Nine equal resistance rods make up most of a 45 kW, three-phase furnace heater rated for 2,000 °C in vacuum, nitrogen or argon, where carbon does no harm. Each spans the chamber between two joint blocks whose inner faces are 120 mm either side of the chamber's axis; a block has a 16.5 mm hole, is 22 mm thick to the seat of an M16 x 2 nut 10 mm high, and the wall's conductive liner is 165 mm from the axis. Every phase carries 640 A through three of these rods and one shorter rod in series, about 37 milliohm in all, so each should have some 9 milliohm; the three lowest also lie on insulating rests, 95 mm to either side, whose tops are 10 mm below the rod's axis, and 180 rods are needed a year.

Graphite keeps its strength at 2,000 °C and has a resistance that suits low voltage, so the rods are turned from graphite bar. The heated length is 240 mm at 20 mm diameter. With about 12 µΩm, that gives 12 x 0.24 / 314 = 9.2 milliohm, and 640² x 0.0092 = 3.8 kW a rod. The same diameter sits on the rests.

Each end steps down to a 16 mm spigot, 32 mm long: 22 mm through the block and 10 mm for the nut. It ends 152 mm from the axis, 13 mm short of the liner. The shoulder bears on the block round the 16.5 mm hole, on 100 mm², so the nut's pull presses the current-carrying faces together.

The thread covers only the outer 16 mm of the spigot. It starts 6 mm inside the block, so the nut can pull up before the thread runs out. Both ends are alike.

The part in FreeCAD (millimetres):

```python
"""Heater rod, lying along z. One shoulder is at z = 0; the chamber's axis is level with the rod's middle, z = 120."""

import FreeCAD as App
import Part
from FreeCAD import Vector

CAGE = 135
ROD_D = 20
ROD_THREAD = 16
BLOCK = 30
HEATER_NUT = (24, 10)
NUT_SINK = 8
ROD_LENGTH = 2 * CAGE - BLOCK
ROD_END = BLOCK - NUT_SINK + HEATER_NUT[1]
Z = Vector(0, 0, 1)
ORIGIN = Vector(0, 0, 0)


def rod(d, start, along, length):
    return Part.makeCylinder(d / 2, length, start, along)


length = ROD_LENGTH
first = ROD_END

# A 16 mm spigot stands out from each end of the rod; its thread is not drawn
body = rod(ROD_D, ORIGIN, Z, length)
lower_end = rod(ROD_THREAD, Vector(0, 0, -first), Z, first)
upper_end = rod(ROD_THREAD, Vector(0, 0, length), Z, ROD_END)

result = body.multiFuse([lower_end, upper_end]).removeSplitter()
Part.show(result)
```
